Datum: the pipe axis, with the valve shut and the stem vertical.
- The stiff heart of a gate valve's wedge, to be covered all over in bonded rubber.
- Finished wedge: sealing crests slope 7°, 16 mm from the stem axis at the datum; 33.5 mm to each side across the pipe; round bottom of radius 25.75 mm; top at 56 mm. The rubber needs 4 mm at crests and bottom and at least 1.5 mm elsewhere.
- Stem: enters from above into a finished 20 mm hollow, open below.
- Nut: foot 28 x 37 x 10 mm, boss 24 mm across; its underside lies at 34 mm. It slides in from the side.
- Two guide shoes, centred at 17 mm, with slots 5 mm wide and 36 mm high that end 39 mm from the stem axis.
- Loads: 9 kN up or down from the nut; 2.2 kN on each shoe along the pipe, about 38 mm from the stem axis.
- 3,000 a year; one sand core for each casting.

The nut's thrust should go into iron and not into rubber. So the core has a T-slot whose milled floor carries the nut directly. The slot is 10.3 mm high and 40 mm wide, with a 27 mm mouth, and the iron over its shoulders is 9.7 mm thick for the pull when the valve opens.

Ductile iron, sand cast on its side, gives the sloping faces cheaply in one piece. One through core forms the stem's hole. It is 23 mm wide, so a 1.5 mm lining brings it to 20, and 4 mm of iron stands round it where it bulges from the faces.

An ear on each side, milled to 5 mm and 33 mm high, carries a shoe. With 2.2 kN at 8 mm from its root, it bends with 2,200 x 8 / 137.5 = 128 MPa, well under the iron's yield. Its sloping faces lie 4 mm under the crests. The casting is tumbled clean and primed, so the rubber bonds.

CAD program (build123d, mm):

```python
"""Wedge core. Its ears carry the guide shoes; the nut lies on its T-slot's floor, so the closing thrust passes from metal to metal."""

from functools import cache
from math import cos, radians, tan
from build123d import *

DRAFT = 1.2
ROOT = 3
COAT = 0.25  # epoxy on the valve body, which the wedge seals against, not drawn; this core is only primed
BASE, TOP = [(Align.CENTER, Align.CENTER, end) for end in (Align.MIN, Align.MAX)]
BORE = 50
SEAT_X = 15.5
SEAT_SLOPE = 7
FLOOR_R, FLOOR_SLOPE = BORE / 2 + 0.1, 30
SQUEEZE, FLOOR_SQUEEZE = 0.75 - COAT, 0.9 - COAT  # drawn against bare iron, so less the coat
SEAT_RUBBER, SKIN, LINING, WEDGE_EDGE = 4, 2, 1.5, 1
CORE_Y = 30
FACE_TOP = 20
HEAD_X = 16
WEDGE_TOP = 56
EAR_Y, EAR_W, EAR_Z, EAR_H = 39, 5, 17, 33
HOLLOW_D, HOLLOW_WALL = 20, 4
HUMP_R = HOLLOW_D / 2 + HOLLOW_WALL + 2 * LINING
NUT_Y = 37
NUT_Z = 34
NUT_T = 10
NUT_D = 24
NUT_H = 24
SLOT_W, SLOT_MOUTH = NUT_Y + 2 * LINING, NUT_D + 2 * LINING
SLOT_H = NUT_T + 0.3  # the primed nut slides in by hand


def slope(angle):
    return tan(radians(angle))


def creases(part, where=lambda at: True):
    """The edges at which two faces meet at an angle, picked by their middles."""
    normals = {}
    for face in part.faces():
        for edge in face.edges():
            normals.setdefault(edge, []).append(face.normal_at(edge @ 0.5))
    return [edge for edge, n in normals.items() if len(n) == 2 and n[0].dot(n[1]) < 0.99 and where(edge @ 0.5)]


def trough(radius, y, top):
    """A section across the pipe: a round floor, sloping flanks and upright sides."""
    touch = Vector(0, -radius).rotate(Axis.Z, FLOOR_SLOPE)
    knee = y * slope(FLOOR_SLOPE) - radius / cos(radians(FLOOR_SLOPE))
    with BuildSketch() as section:
        with BuildLine():
            Polyline(touch, (y, knee), (y, top), (-y, top), (-y, knee), (-touch.X, touch.Y))
            ThreePointArc((-touch.X, touch.Y), (0, -radius), touch)
        make_face()
    return section.sketch


def symmetric(*points):
    """A polygon from the points of its right half."""
    with BuildSketch() as shape:
        Polygon(*points, *[(-x, y) for x, y in reversed(points)], align=None)
    return shape.sketch


def seat(z):
    return SEAT_X + z * slope(SEAT_SLOPE)


def wedge_outline(floor, side, top, draft):
    """The wedge as seen along the pipe, drafted both ways from its middle."""
    with BuildPart() as outline:
        with BuildSketch(Plane.YZ) as section:
            add(trough(floor, side, top))
            fillet(section.vertices().filter_by(lambda v: abs(v.X) > BORE / 2), ROOT + 1)
        extrude(amount=BORE / 2, both=True, taper=draft)
    return outline.part


def wedge_block(outline, sunk, skin, hump):
    """The wedge's faces, sunk under the lips' crests, and the hump round the stem's hollow."""
    with BuildPart() as block:
        with BuildSketch(Plane.XZ):
            add(symmetric(*[(seat(z) + SQUEEZE - sunk, z) for z in (-BORE, FACE_TOP)], (HEAD_X - skin, WEDGE_TOP - skin)))
        extrude(amount=BORE, both=True)
        add(outline, mode=Mode.INTERSECT)
        fillet(creases(block.part, lambda at: abs(at.X) > 1 and abs(at.Z - FACE_TOP) > 0.1), WEDGE_EDGE)
        with Locations((0, 0, NUT_Z + SKIN - skin)):
            Cylinder(hump, NUT_Z + BORE, align=TOP, rotation=(0, 0, 90))
        add(outline, mode=Mode.INTERSECT)
    return block.part


@cache
def core_outside():
    outline = wedge_outline(FLOOR_R + FLOOR_SQUEEZE - SEAT_RUBBER, CORE_Y, WEDGE_TOP - SKIN, DRAFT)
    with BuildPart() as core:
        add(wedge_block(outline, SEAT_RUBBER, SKIN, HUMP_R - LINING))
        fillet(creases(core.part, lambda at: abs(at.X) > HUMP_R - HOLLOW_WALL and at.Z < -HUMP_R), WEDGE_EDGE)
    return core.part


with BuildPart() as core:
    add(core_outside())
    with Locations((0, 0, EAR_Z)):
        Box(EAR_W, 2 * EAR_Y, EAR_H)
    Hole(HOLLOW_D / 2 + LINING)
    with Locations((0, 0, NUT_Z)):
        Box(BORE, SLOT_W, SLOT_H, align=BASE, mode=Mode.SUBTRACT)
        Box(BORE, SLOT_MOUTH, NUT_H, align=BASE, mode=Mode.SUBTRACT)

result = core.part
```
